We need the end closure for a floating drum that also propels an amphibious rover.

Datum is the outer plane where the hub's 200 mm collar seats; behind it the hub's body is 166 mm across and passes through your part. The drum is 500 mm outside with a 3 mm aluminium wall, and its edge lies 145 mm behind the datum. Everything is welded and must be watertight. The drum's 5 mm thick propelling flights continue onto the closure and end there. A 20 mm round boss for a leak-test plug goes through the wall at 200 mm radius, square to the surface.

The hub brings in 300 N m of torque and 2.7 kN sideways, acting 94 mm outside the datum. It works in mud, water and snow. Eighty a year, and tooling must stay cheap.

A flat disc would be simplest, but it would push mud ahead of it and bend under the hub's side load. A 45 degree cone slides over mud, is stiff, and gives the flights a slope to run out on.

Being round and thin, it is spun from 3 mm 5052 over one plain form, which suits 80 a year. The sheet matches the drum's wall, so the joint is an even butt weld.

From the centre out there is a 166.1 mm hole for the hub, a flat ring about 35 mm wide for its collar, then the cone, 125 mm deep. A cylindrical skirt follows, about 13 mm of it straight, which keeps the drum's weld off the bend.

Torque hardly loads it: 300 N m at 83 mm radius through a 3 mm wall is about 2 MPa. The side load bends the flat ring much harder and is to be tested. The boss hole is cut after spinning, at 20.1 mm.

CAD program (CadQuery, mm):

```python
"""End cone."""

import math
import cadquery as cq

DRUM_R = 250
SHELL_T = 3
CONE_L = 125
CONE_SKIRT = 20
CONE_KNUCKLE = 15
WELD_GAP = 0.05  # seams are fitted as they are tacked, and drawn without their beads
HUB_R = 83
PLUG_R = 200
BOSS_D = 20

CONE_PORT = cq.Vector(PLUG_R, 0, PLUG_R - DRUM_R + CONE_L)
CONE_OUT = cq.Vector(1, 0, -1).normalized()

# Both faces of the sheet bend about the same centres, 45 degrees at each knuckle
inside, outside = CONE_KNUCKLE, CONE_KNUCKLE + SHELL_T
setback = (CONE_KNUCKLE + SHELL_T / 2) * math.tan(math.radians(22.5))
x1, z1 = DRUM_R - CONE_L - 0.6 - setback, outside
x2, z2 = DRUM_R - outside, CONE_L + 0.6 + setback
c = math.sqrt(0.5)

cone = (
    cq.Workplane("XZ")
    .moveTo(HUB_R + WELD_GAP, 0)
    .lineTo(x1, 0)
    .tangentArcPoint((x1 + outside * c, z1 - outside * c), relative=False)
    .lineTo(x2 + outside * c, z2 - outside * c)
    .tangentArcPoint((DRUM_R, z2), relative=False)
    .lineTo(DRUM_R, CONE_L + CONE_SKIRT)
    .lineTo(DRUM_R - SHELL_T, CONE_L + CONE_SKIRT)
    .lineTo(DRUM_R - SHELL_T, z2)
    .tangentArcPoint((x2 + inside * c, z2 - inside * c), relative=False)
    .lineTo(x1 + inside * c, z1 - inside * c)
    .tangentArcPoint((x1, SHELL_T), relative=False)
    .lineTo(HUB_R + WELD_GAP, SHELL_T)
    .close()
    .revolve(360, (0, 0), (0, 1))
)

# Port for the plug boss, square to the cone
port = (
    cq.Workplane(cq.Plane(CONE_PORT + CONE_OUT, xDir=(0, 1, 0), normal=CONE_OUT * -1))
    .circle(BOSS_D / 2 + WELD_GAP)
    .extrude(2 * SHELL_T)
)

result = cone.cut(port)
```
